Please design the lengthwise member of a moving seating deck. Two lie side by side, 577 between centre lines, and 240 are needed a year.

Datum is the inner face of the deck's front rail; the rear rail's inner face is at 2,418. The frame is 38.1 deep, with floor sheet welded on top. Cross tubes 63.5 wide butt against both sides, centred at 184, 954, 1,334, 1,754 and 2,034. Mounting plates 12.7 thick, flush with the top, are welded to the outer side between the second and third tubes, and to the inner side between the last two. The deck's legs bolt to those plates, the rear ones with their joints at 1,929.

The worst load is the rear row, riders with their seats and riser: 2.4 kN down on each member, at 2,316. Allow half as much again for motion. The deck is used indoors and painted after welding.

The frame's depth is given, so strength has to come from width, wall and steel. I take box tube 63.5 x 38.1 x 5, laid flat, in S355. It is the section of the cross tubes too, so one stock size serves both.

The overhanging row acts 387 behind the rear legs' joints and gives 2,400 N x 387 x 1.5 = 1,390 Nm. The section modulus is about 9,600 mm³ with the corner radii taken off, so the stress is 145 MPa, without counting the plate's help. That leaves room for the welds of plates and cross tubes, which sit near the highest moment.

The ends are sawn square at 2,418 to butt against the rails. There are no notches or holes: cross tubes and plates meet flat sides, and a jig sets their places. A closed tube also resists the twist when only one side of the deck is seated.

The model, in CadQuery:

```python
"""Deck stringer, along X about its middle, with Z up; the brief's datum, the front rail's inner face, is at x = -1209.

This tube has no holes.
"""

import cadquery as cq

TUBE_W, TUBE_H = 63.5, 38.1
TUBE_WALL, TUBE_R = 5, 6.5
DECK_L = 2550
TRIM_T = 2.5  # the trim lies on the frame, and is thinner than the floor, so that the rail shoes seat on the floor alone
FRAME_L = DECK_L - 2 * TRIM_T
DECK_STRINGER_L = FRAME_L - 2 * TUBE_W

length = DECK_STRINGER_L
wall = TUBE_WALL
w = TUBE_W
h = TUBE_H
r = TUBE_R

bore = cq.Workplane("XY").box(length, w - 2 * wall, h - 2 * wall).edges("|X").fillet(r - wall)
tube = cq.Workplane("XY").box(length, w, h).edges("|X").fillet(r).cut(bore)

result = tube
```
